A greeting robot wears a heart on its chest, seen through a heart-shaped opening. This part is the deep blue, glossy surface at the bottom of that opening. Heights are from the heart's point.

- The opening is 176 mm wide, widest at 107.5. Its two lobes have a 40 mm radius and peak at 147.5, 48 mm either side of the middle. The dip between them is at 139.
- Around the opening runs a flat plywood land 10 mm wide, facing the robot's inside, for this part to be fixed to.
- About 31 mm is free behind the land.
- Children will touch and scratch it; the colour must not wear off.
- 2 a year, indoors.

The colour has to survive scratching, so I take acrylic dyed right through instead of a painted piece. Sheet acrylic is glossy as bought, and a laser cuts the curved outline without a tool, which suits two a year.

The pane is the opening's outline grown by 10 mm all round, about 196 × 168 mm. It covers the whole land, which gives the widest glue joint there is, and its cut edge stays out of sight. The point at the bottom becomes a 10 mm radius, with no sharp tip to crack.

It is 2 mm thick and flat, with no holes, and is glued on from inside. A push from the front pulls on that joint, so the full width of the land is welcome.

The part in build123d (millimetres):

```python
"""Heart. y is the height above the floor: the opening's point, from which the brief measures, lies at y = 722."""

import math
from build123d import *

HEART_DIP = 861
HEART_CREST = (48, 869.5)
HEART_R = 40
HEART_POINT = 722
HEART_T = 2


def sin(angle):
    return math.sin(math.radians(angle))


def cos(angle):
    return math.cos(math.radians(angle))


def lobes(dip, crest, radius):
    """From the dip in the middle, over the right lobe and down to its widest point."""
    slope = 2 * math.degrees(math.atan2(crest[1] - dip, crest[0]))
    turn = (crest[0] - radius * sin(slope), crest[1] - radius * (1 - cos(slope)))
    with BuildLine() as line:
        hollow = TangentArc((0, dip), turn, tangent=(1, 0))
        TangentArc(turn, (crest[0] + radius, crest[1] - radius), tangent=hollow % 1)
    return line.line


def heart():
    widest = (HEART_CREST[0] + HEART_R, HEART_CREST[1] - HEART_R)
    with BuildSketch() as shape:
        with BuildLine():
            add(lobes(HEART_DIP, HEART_CREST, HEART_R))
            TangentArc(widest, (0, HEART_POINT), tangent=(0, -1))
            mirror(about=Plane.YZ)
        make_face()
    return shape.sketch


with BuildPart() as pane:
    with BuildSketch():
        offset(heart(), 10)
    extrude(amount=HEART_T)

result = pane.part
```
